A small roller keeps the rear of a mopping robot from dragging on the floor. It turns on a fixed 2 mm stainless pin whose axis is 4 mm above the floor, in a slot 4.6 mm wide along the pin and 9 mm long. It carries up to 5 N at 0.3 m/s, always wet and sometimes with detergent, and is scrubbed sideways when the robot turns on the spot. One per robot, 200,000 robots a year.

Grease would wash out here, so the roller must run on its pin with water alone. Acetal does that, and it hardly swells when wet. At this number it is moulded.

The axle height fixes the diameter at 8 mm, which leaves 0.5 mm to each end of the slot. The width is 4 mm, with 0.3 mm free on each side so that grit can wash through. The bore is 2.2 mm on the 2 mm pin. With 5 N on it the pressure is 5 / (2 × 4) = 0.6 MPa, which is low for acetal at about 720 rpm.

The tread slopes from 8 mm at the middle to 7.6 mm at the sides. This gives draft to both halves of the mould, which meet at the middle. The roller touches the floor on a narrow line, but the sideways drag when the robot turns depends on the load, not on the width. Acetal keeps it small: with a friction of about 0.3 it is 0.3 × 5 = 1.5 N. The rounded edges do not cut into soft floors.

CAD program (build123d, mm):

```python
"""Mop roller, drawn with its axis upright (z) and its centre at the origin; in the robot the axis lies level, 4 mm above the floor."""

import math
from build123d import *

MOP_ROLLER_R = 4


def polar(r, angle, at=(0, 0)):
    return at[0] + r * math.cos(math.radians(angle)), at[1] + r * math.sin(math.radians(angle))


def outline(points, z=0.0, r=0.0):
    """A polygon at height z; a point's third number, or r, rounds its corner."""
    if sum(a[0] * b[1] - a[1] * b[0] for a, b in zip(points, [*points[1:], points[0]])) < 0:
        points = points[::-1]
    spots, corners, edges = [Vector(p[0], p[1], z) for p in points], [], []
    for k, at in enumerate(spots):
        radius = points[k][2] if len(points[k]) > 2 else r
        u, v = (spots[k - 1] - at).normalized(), (spots[(k + 1) % len(spots)] - at).normalized()
        half = math.radians(u.get_angle(v)) / 2
        run = radius / math.tan(half)
        corners.append((at + u * run, at + (u + v).normalized() * (radius / math.sin(half) - radius), at + v * run) if radius else (at,))
    for corner, following in zip(corners, [*corners[1:], corners[0]]):
        if len(corner) > 1:
            edges.append(Edge.make_three_point_arc(*corner))
        edges.append(Edge.make_line(corner[-1], following[0]))
    return Face(Wire(edges))


def radial(points, angle=0.0, at=(0, 0), r=0.0):
    """A section (r, z) in the upright plane that leaves the point at in that direction."""
    return Plane((*at, 0), (*polar(1, angle), 0), (*polar(1, angle - 90), 0)) * outline(points, r=r)


def upright(at):
    return Axis((*at, 0), (0, 0, 1))


def turned(points, spots=((0, 0),), mode=Mode.ADD):
    """Revolves a section (r, z) about an upright axis at each spot."""
    add([revolve(radial(points, at=at), upright(at), mode=Mode.PRIVATE) for at in spots], mode=mode)


r = MOP_ROLLER_R
with BuildPart() as roller:
    turned([(1.1, -2), (r - 0.2, -2, 0.5), (r, 0), (r - 0.2, 2, 0.5), (1.1, 2)])

result = roller.part
```
